Pumps leave us evacuated, and this part closes the inlet until the customer removes it. It mates with a CF100 flange. Measured from the sealing face, that means: outside diameter 152 mm, thickness 20 mm, sixteen 8.4 mm holes on a 130.3 mm circle, a 120.6 mm recess for the copper gasket, and a knife edge at 115.3 mm diameter, 0.65 mm below the face with a 20° flank. We must be able to get helium to the gasket for a leak test.

We pump out through a soft copper tube, 19 mm outside with a 1.5 mm wall, which is furnace brazed into the middle of the outer face and later squeezed shut. The part bears 1 bar and a 450 °C bake. Yearly quantity is 500.

The standard settles the outside, so the work is in the knife edge and the tube's seat. 304L is hard enough to bite into copper again and again, and it stands furnace brazing.

It is turned from bar, with recess and knife cut in one chucking so that they run true to each other, then drilled. Two radial notches, 1.6 mm wide and 1.3 mm deep, lead from recess to rim between bolt holes and let helium in.

The tube's seat is 19.1 mm across and 8 mm deep, which leaves a 0.05 mm gap for the braze. It ends on a ledge, where the bore narrows to the tube's own 16 mm, so the tube stops there and the passage stays smooth. Strength is no issue: 1 bar on a disc 18.8 mm thick gives only a few MPa, even round the hole.

CAD program (build123d, mm):

```python
"""Blank flange."""

from math import radians, tan
from types import SimpleNamespace
from build123d import *

EDGE = 0.4  # chamfer on turned rims
SEAT_PLAY = 0.1
CF100 = SimpleNamespace(d=152, t=20, bore=100, holes=16, hole=8.4, circle=130.3, recess=120.6, knife=115.3, gasket=(101.8, 120.45))
KNIFE_DEPTH, KNIFE_FLOOR, KNIFE_FLANK, KNIFE_SLOPE = 0.65, 1.2, 0.3, tan(radians(20))
KNIFE_LAND = 0.65  # the knife's flank ends in a flat as wide as the tool, sunk clear of the gasket
NOTCH_W, NOTCH_DEPTH = 1.6, 1.3  # leak-test notch
LINE_W = 0.5
LINE_DEPTH = 0.3
BLANK_LINE = 9.5
TUBE_D, TUBE_WALL, TUBE_SEAT = 19, 1.5, 8


def turned(profile):
    """The solid that a closed profile of (radius, z) sweeps about z."""
    with BuildPart() as piece:
        with BuildSketch(Plane.XZ):
            Polygon(*profile, align=None)
        revolve(axis=Axis.Z)
    return piece.part


def knife_edge(cf):
    """Floor, tip, flank, land and mouth of a CF recess; the flange lies above z = 0."""
    tip, wall = cf.knife / 2, cf.recess / 2
    root = KNIFE_DEPTH + (wall - KNIFE_LAND - tip) * KNIFE_SLOPE
    land = [(wall, root)] if root > KNIFE_FLOOR else [(wall - KNIFE_LAND, KNIFE_FLOOR), (wall, KNIFE_FLOOR)]
    return [(tip - KNIFE_FLANK, KNIFE_FLOOR), (tip, KNIFE_DEPTH), (wall - KNIFE_LAND, root), *land, (wall, 0)]


def flange_rim(cf):
    return [(cf.d / 2 - EDGE, 0), (cf.d / 2, EDGE), (cf.d / 2, cf.t - EDGE), (cf.d / 2 - EDGE, cf.t)]


def bolt_circle(cf):
    """The holes straddle the y axis."""
    return PolarLocations(cf.circle / 2, cf.holes, 90 + 180 / cf.holes)


def large_flange(inside, line):
    with BuildPart() as flange:
        add(turned(knife_edge(CF100) + flange_rim(CF100) + inside))
        with BuildSketch(Plane.XZ), Locations((CF100.d / 2, line)):
            Rectangle(2 * LINE_DEPTH, LINE_W)
        revolve(axis=Axis.Z, mode=Mode.SUBTRACT)
        with bolt_circle(CF100):
            Hole(CF100.hole / 2)
        with BuildSketch():
            Rectangle(NOTCH_W, CF100.d + 2)
            Circle(CF100.recess / 2 - EDGE, mode=Mode.SUBTRACT)
        extrude(amount=NOTCH_DEPTH, mode=Mode.SUBTRACT)
    return flange.part


seat, bore, ledge = (TUBE_D + SEAT_PLAY) / 2, TUBE_D / 2 - TUBE_WALL, CF100.t - TUBE_SEAT

result = large_flange([(seat, CF100.t), (seat, ledge), (bore, ledge), (bore, KNIFE_FLOOR)], BLANK_LINE)
```
